- A fixed axle for the free wheel of a robot's track. The wheel turns on it; an M4 x 50 bolt through it clamps it to the chassis.
- Zero is the track's inner edge, with outward positive.
- Chassis tab: outer face at -2 mm, with a slot 4.5 mm high and 9.5 mm long, in which the axle is shifted to tighten the track.
- Wheel: acetal, from 3 to 35 mm, with 7.2 mm bearings 6 mm long at each end. It must stay free when the bolt is tight.
- Washer under the bolt's head: 9 mm across, 4.3 mm bore.
- Load: 36 N across the axle at 23 mm; 200 rpm, no oil, household dust.
- Yearly need: 6,000.

If the bolt clamped the wheel itself, the wheel would bind. A sleeve slightly longer than the wheel takes the clamping instead. It ends at 35.3 mm and its collar's face is at 2.7 mm, so the wheel keeps 0.3 mm at each end however tight the bolt is.

Brass C360 runs well against acetal without oil and turns quickly from bar. The journal is 7 mm across, for 0.2 mm of play, and the 4.2 mm bore slips over the bolt.

The collar is 10 mm across and spans the 4.5 mm slot with metal above and below, so it bears on the tab wherever the axle is set. At the collar the load bends the journal with 36 x 20.3 = 731 N mm. The tube's section modulus is 29 mm³, which gives 25 MPa, low for brass even without the bolt's help. The edges have 0.3 mm chamfers, except the collar's rim on the wheel's side, which is drawn sharp. The wheel's end can rub there, so that rim is deburred after turning.

CAD program (CadQuery, mm):

```python
"""Idler sleeve."""

import cadquery as cq

TRACK_X = 43
IDLER_FROM = 3
IDLER_TO = 35
SLEEVE_D, SLEEVE_BORE, COLLAR_D, END_PLAY = 7, 4.2, 10, 0.3
CHASSIS_W = 82

SLEEVE_FROM, SLEEVE_SEAT, SLEEVE_TO = CHASSIS_W / 2 - TRACK_X, IDLER_FROM - END_PLAY, IDLER_TO + END_PLAY


def make_idler_sleeve():
    """The bolt clamps it to the tab, and the idler turns on it."""
    r, bore, edge = SLEEVE_D / 2, SLEEVE_BORE / 2, 0.3
    return (
        cq.Workplane("XZ")
        .polyline([
            (bore + edge, SLEEVE_FROM),
            (COLLAR_D / 2 - edge, SLEEVE_FROM),
            (COLLAR_D / 2, SLEEVE_FROM + edge),
            (COLLAR_D / 2, SLEEVE_SEAT),
            (r, SLEEVE_SEAT),
            (r, SLEEVE_TO - edge),
            (r - edge, SLEEVE_TO),
            (bore + edge, SLEEVE_TO),
            (bore, SLEEVE_TO - edge),
            (bore, SLEEVE_FROM + edge),
        ])
        .close()
        .revolve(360, (0, 0, 0), (0, 1, 0))
    )


result = make_idler_sleeve()
```
